One of two facing jaws of a hand seamer for sheet metal. The same part, turned over, serves as the other. Datum: jaw bolt axis and the tool's middle plane; x toward the grips, z away from the other jaw.

- Work: sheet up to 25.4 mm deep, set in 6.35 mm steps from either end; hems of about 1.5 mm. Width 152 mm, front edge at x = -50.
- Jaw bolt: 7.88 mm shank, 8.0 mm long, ending 0.8 mm inside the pair; head and nut 11.5 mm over corners.
- Link bolt: 6.38 mm shank at (18.8, 17.2), between handle walls 9.6 mm apart.
- A latch sweeps past 7.6 mm from the middle plane, as far as x = -11.
- Opening ends at 5° a jaw, jaw against jaw.
- Loads: 2.6 kN at the link, 4.0 kN at the jaw bolt, 1.4 kN at mid-plate, 100,000 times; also a 2 mm seam under one end.
- Rain and grit. The pair should stay near 600 g.
- 40,000 a year.

The part joins a wide, thin plate to a narrow, highly loaded pivot, so I cast it in 42CrMo4 by the lost-wax process, then machine, oil harden, grind and nickel plate it.

The plate is 12.3 mm thick at its middle rear, where bending peaks, and 3.5 mm at the front and ends. Its face stands 0.75 mm off the bolt axis, so two faces lie parallel on a 1.5 mm hem. Four notches at each end give the depths.

Two jaws share the bolt, so each has a 4.4 mm lobe and a recess for the other's. The pair measures 8.8 mm, 0.8 mm more than the shank. An 18 mm seat takes the head or nut.

The 9.2 mm tail fits between the handle walls and widens toward the plate against twist, still inside the latch's path. A 1.5 mm round gullet eases the lobe's stressed root. A pad on the spur meets its twin at 5°.

The part in CadQuery (millimetres):

```python
"""Jaw."""

import cadquery as cq
from math import acos, cos, degrees, radians, sin, tan

JAW_WIDTH, REACH, PLATE_DEPTH = 152, 50, 32
PLATE_REAR = PLATE_DEPTH - REACH
FACE = 0.75  # the gripping face stands off the bolt: the lips grip a single sheet, and the faces lie parallel on a hem
EDGE_THICK, RIDGE_THICK, PLATE_EDGE_R, PLATE_CORNER, ROOF_R, ROOT_R = 3.5, 12.3, 1, 1.5, 0.5, 2.5
NOTCH_PITCH, NOTCH_R, NOTCH_DEEP, NOTCH_LIP, NOTCHES = 6.35, 1.5, 1.5, 0.6, 4
TAIL_THICK, LOBE_THICK, TAIL_EDGE_R = 9.2, 4.4, 0.8  # thicknesses
NECK_FROM, NECK_FLARE, NECK_BLEND = 6, 5, 60  # the tail thickens toward the plate, against the twist of a bite at one end
TAIL_ROOT, TAIL_SLOPE, JAW_LINK, EYE_R = (-23.8, 11.4), 17, (18.8, 17.2), 7
LOBE_R, SEAT_R, SEAT_CORNER, RECESS_R, RECESS_CORNER, THROAT, THROAT_R = 8.8, 9, 2, 12.6, 2, 1.3, 2
SPUR_ANGLE, SPUR_FROM, SPUR_TO, SPUR_R, SPUR_REAR = 12, 12.4, 17.4, 1, (17.8, 10.7, 2.5)
GULLET_R = 1.5  # one round from the lobe's rim into the spur's flank: this root of the lobe is in tension at every bite
GULLET_ANGLE = SPUR_ANGLE + degrees(acos((LOBE_R + 2 * GULLET_R) / SPUR_FROM))
STOP_FROM, STOP_TO, STOP_THICK, STOP_R = 13, 15.5, 4, 0.5  # a pad in the middle of each spur keeps the open grips within one hand
JAW_OPEN = 5
PIVOT_HOLE, LINK_HOLE = 8, 6.5  # for stepped shanks, in the ISO 7379 sizes that go with M6 and M5


def polar(r, angle):
    return r * cos(radians(angle)), r * sin(radians(angle))


def round_corners(sketch, corners):
    """Fillets the sketch's vertex nearest to each corner that has a radius."""
    for x, y, *radius in corners:
        if radius:
            sketch.reset().vertices(cq.selectors.NearestToPointSelector((x, y, 0))).fillet(radius[0])
    return sketch.reset()


def outline(*corners):
    """A face through corners (x, y) or (x, y, radius)."""
    points = [corner[:2] for corner in corners]
    return round_corners(cq.Sketch().polygon(points + points[:1]), corners)


def tail_side(x):
    """The point of the tail's side at x, seen from above."""
    return x, TAIL_THICK / 2 + max(NECK_FROM - x, 0) * tan(radians(NECK_FLARE))


def jaw_plate(stock):
    """The hip-roofed plate, with depth notches at both ends."""
    half, root, edge, ridge = JAW_WIDTH / 2, PLATE_REAR + ROOT_R + 0.5, FACE + EDGE_THICK, FACE + RIDGE_THICK
    notch_corners = cq.selectors.BoxSelector(
        (NOTCH_PITCH / 2 - REACH, half - 0.1, -1),
        ((NOTCHES + 0.5) * NOTCH_PITCH - REACH, half + 0.1, 1),
    )
    plan = (
        outline((-REACH, 0), (root, 0), tail_side(root), (*tail_side(PLATE_REAR), ROOT_R), (PLATE_REAR, half, PLATE_CORNER), (-REACH, half, PLATE_EDGE_R))
        .push([(n * NOTCH_PITCH - REACH, half + NOTCH_R - NOTCH_DEEP) for n in range(1, NOTCHES + 1)])
        .circle(NOTCH_R, mode="s")
        .reset()
        .vertices(notch_corners)
        .fillet(NOTCH_LIP)
        .reset()
    )
    plate = cq.Workplane("XY", origin=(0, 0, -2 * ridge)).placeSketch(plan).extrude(4 * ridge)
    end_slope = (  # rises from the end
        cq.Workplane("YZ")
        .polyline([(0, -ridge), (half, -ridge), (half, edge), (0, ridge)])
        .close()
        .extrude(-2 * REACH)
    )
    plate = plate.intersect(end_slope)
    plate = plate.faces(">Z").edges().filter(lambda e: e.Center().y > half / 2).fillet(ROOF_R)
    front_slope = (  # and from the front edge
        cq.Workplane("XZ", origin=(0, JAW_WIDTH, 0))
        .placeSketch(outline((-REACH, FACE - stock), (0, FACE - stock), (0, ridge), (PLATE_REAR, ridge), (-REACH, edge, PLATE_EDGE_R)))
        .extrude(2 * JAW_WIDTH)
    )
    return plate.intersect(front_slope).mirror("XZ", union=True)


def spot_face(radius, corner):
    """What a round cutter takes away from y = 0 toward +y."""
    return (
        cq.Workplane("XY")
        .lineTo(radius - corner, 0)
        .tangentArcPoint((corner, corner))
        .lineTo(radius, TAIL_THICK)
        .lineTo(0, TAIL_THICK)
        .close()
        .revolve(360, (0, 0, 0), (0, 1, 0))
    )


def jaw_casting(stock):
    """The jaw without its holes and seat; stock lies on the gripping face and in the recess."""
    spur = [polar(LOBE_R + 2 * GULLET_R, GULLET_ANGLE), (*polar(SPUR_FROM, SPUR_ANGLE), SPUR_R), (*polar(SPUR_TO, SPUR_ANGLE), SPUR_R), SPUR_REAR]
    eye_x, eye_z = polar(EYE_R, 90 + TAIL_SLOPE)
    eye_top = (JAW_LINK[0] + eye_x, JAW_LINK[1] + eye_z)
    tail = (
        outline((TAIL_ROOT[0], THROAT), (0, THROAT), (0, 0), *[corner[:2] for corner in spur], JAW_LINK, eye_top, TAIL_ROOT)
        .circle(LOBE_R)
        .push([JAW_LINK])
        .circle(EYE_R)
        .reset()
        .clean()
        .push([polar(LOBE_R + GULLET_R, GULLET_ANGLE)])
        .circle(GULLET_R, mode="s")
        .reset()
        .clean()
    )
    round_corners(tail, [(-LOBE_R, THROAT, THROAT_R), *spur])
    jaw = cq.Workplane("XZ", origin=(0, TAIL_THICK, 0)).placeSketch(tail).extrude(2 * TAIL_THICK)

    side = [tail_side(REACH), (*tail_side(NECK_FROM), NECK_BLEND), tail_side(-REACH)]
    other_side = [(x, -y, *radius) for x, y, *radius in reversed(side)]
    neck = cq.Workplane("XY", origin=(0, 0, -REACH)).placeSketch(outline(*side, *other_side)).extrude(2 * REACH)
    # the rims of both sides, without the lines where the neck's blend begins and ends
    jaw = jaw.intersect(neck).edges("not (|Y or (|Z exc <X))").fillet(TAIL_EDGE_R)

    stop_pad = (
        cq.Workplane("XZ", origin=(0, STOP_THICK / 2, 0))
        .placeSketch(outline((*polar(STOP_FROM, JAW_OPEN), STOP_R), (*polar(STOP_TO, JAW_OPEN), STOP_R), polar(STOP_TO, 2 * SPUR_ANGLE), polar(STOP_FROM, 2 * SPUR_ANGLE)))
        .extrude(STOP_THICK)
    )
    recess = (  # recess for the other jaw's lobe
        spot_face(RECESS_R - stock, RECESS_CORNER)
        .rotate((0, 0, 0), (1, 0, 0), 180)
        .translate((0, -stock, 0))
    )
    return jaw.union(stop_pad).cut(recess).union(jaw_plate(stock))


seat = spot_face(SEAT_R, SEAT_CORNER).translate((0, LOBE_THICK, 0))  # seat for the bolt head or nut
holes = (
    cq.Workplane("XZ", origin=(0, TAIL_THICK, 0))
    .circle(PIVOT_HOLE / 2)
    .moveTo(*JAW_LINK)
    .circle(LINK_HOLE / 2)
    .extrude(2 * TAIL_THICK)
)
result = jaw_casting(0).cut(seat).cut(holes)
```
